Inside a liquid dispenser, this wall divides the wet bay in front from the mains wiring and cooling air behind. It also carries the power supply.

Heights are from the base plate's top, x from the centre line, depths from the deck's rear edge.

- The deck's edge spans heights 161.5 to 169.5 mm, with M4 threads at 165.5 and x -150, 70 and 150 mm.
- The base has M4 threads at the same x, 20 mm behind that edge.
- The housing is 467 mm wide inside.
- The supply, 159 x 97 x 30 mm and 0.48 kg, goes on the dry side, centred at x -30 and height 100.5. Its M3 threads are 4 mm deep, at 117 x 77 mm.
- Three cable clips with M4 screws go on the wet side, at x -135, height 90.5, and at x 180, heights 100.5 and 30.5.
- Spilt water, ethanol or DMSO on deck or base must be kept from the supply.
- Build rate: 200 a year.

One bent sheet can be the wall, its own foot and the supply's bracket. It is 3 mm 5052, laser-cut and bent once with a 4 mm inside radius.

The wall is 462 mm wide, which leaves 2.5 mm to the housing at each side. It is screwed flat against the deck's edge and ends 4 mm above the deck, as a low dam against liquid running back. The joint isn't sealed, and the space above is open, so a larger spill has to be tested.

The 28 mm foot points to the rear and keeps its screws on the dry side. The supply hangs with its lower edge 100.5 - 48.5 = 52 mm above the base, clear of liquid that gets past the foot.

Thickness follows from the screws. In 3 mm the clips' M4 threads have four turns, so they need no nuts. An M3 x 6 screw passes through and enters the supply by 3 mm of the 4 mm available.

The model, in OpenSCAD:

```openscad
// Bulkhead. Parts the wet bay from the mains and the fan's draught, and carries the supply above the floor.

$fn = 96;

WIDTH = 471;
WALL = 2;
SHELL_Z = 7.5;
BASE_T = 10;
BED_T = 8;
DECK_Z = 181;
BASE_Z = SHELL_Z + WALL;
BASE_TOP = BASE_Z + BASE_T;
DECK_TOP = DECK_Z + BED_T;
BULKHEAD_T = 3;
BULKHEAD_R = 4;
BULKHEAD_X = [-150, 70, 150];
SUPPLY = [-30, 120];
SUPPLY_PITCH = [117, 77];
eps = 0.01;

// Places on the wall are [x, z], with z from the bench, 19.5 below the base plate's top; the part itself is drawn from the base plate's top.
SUPPLY_SCREWS = [for (i = [-1, 1], j = [-1, 1])
    SUPPLY + [i * SUPPLY_PITCH[0], j * SUPPLY_PITCH[1]] / 2];
BULKHEAD_FEET = [for (x = BULKHEAD_X) [x, 20]];
BULKHEAD_TOPS = [for (x = BULKHEAD_X) [x, DECK_Z + BED_T / 2]];
BULKHEAD_CLIPS = [[-135, 110], [180, 120], [180, 50]];

module rounded_rectangle(size, r) {
    translate([r, r])
        offset(r = r)
            square(size - 2 * [r, r]);
}

// A sheet with one bend: the foot runs along y, the wall up z.
module angle(width, foot, height, thickness, radius) {
    rotate([90, 0, 90])
        linear_extrude(width, center = true)
            intersection() {
                difference() {
                    rounded_rectangle(2 * [foot, height], radius + thickness);
                    translate([thickness, thickness])
                        rounded_rectangle(2 * [foot, height], radius);
                }
                square([foot, height]);
            }
}

module hole(d) {
    translate([0, 0, -eps])
        cylinder(d = d, h = BULKHEAD_T + 2 * eps);
}

module wall_holes(places, d) {
    for (p = places)
        translate([p[0], 0, p[1] - BASE_TOP])
            rotate([-90, 0, 0])
                hole(d);
}

difference() {
    angle(WIDTH - 9, 28, DECK_TOP - BASE_TOP + 4, BULKHEAD_T, BULKHEAD_R);
    for (p = BULKHEAD_FEET)
        translate(p)
            hole(5);
    wall_holes(BULKHEAD_TOPS, 5);
    wall_holes(SUPPLY_SCREWS, 3.4);
    wall_holes(BULKHEAD_CLIPS, 4);
}
```
